Where a gantry post meets the horizontal tube on its top, the weld needs support on the inboard side. Two equal pieces go in each corner, near the front and rear faces of the post.

Take the corner as datum: the post's inboard face runs down from it, and the tube's underside runs inboard for 80 mm, where the tube ends. Both are aluminium and 60 mm wide; the post's wall is 3 mm and the tube's 4.5 mm. Plants pass 115 mm inboard of the corner, so keep out of their way.

A sideways push on the track bends this corner with 714 N m, in both senses and many times a day. The pieces are welded on and coated with the frame. Quantity: 320 a year.

A flat triangle puts metal where the corner wants to open and close. It is cut by laser from 4 mm 5052-H32, a sheet alloy that welds well to the tubes. The thickness lies between the two walls it joins, so neither side of a weld is much heavier than the other.

The upper edge reaches 80 mm from the corner, the whole overhang of the tube. It stops there, 35 mm short of the plants. The upright edge reaches 60 mm down the post. At the joint the section that resists bending grows from the post's 60 mm to 140 mm, which relieves the weld across the top.

Both tips are cut blunt at 2 mm. A sharp point would melt away under the arc, just where the weld should run round the end.

The inner corner is cut off at 45°, 6 mm along each edge. The weld across the top lies in the same corner: a bead with 4 mm legs would hold a square plate 2 mm off both tubes. The cut clears this bead by 1.4 mm, so the plate seats on both.

The plate is symmetrical through its thickness, so one shape serves both faces.

The part in CadQuery (millimetres):

```python
"""Inner gusset."""

import cadquery as cq

POST = 60
POST_U = 40
SLEEVE_U = -70
GUSSET_T = 4
GUSSET_H = 60
GUSSET_SNIPE = 6  # along each edge: clears the weld between post and tube
POST_IN = POST_U - POST / 2

run = POST_IN - SLEEVE_U
drop = GUSSET_H

result = (
    cq.Workplane("XY")
    .polyline([(0, -GUSSET_SNIPE), (0, -drop), (2, -drop), (run, -2), (run, 0), (GUSSET_SNIPE, 0)])
    .close()
    .extrude(GUSSET_T / 2, both=True)
)
```
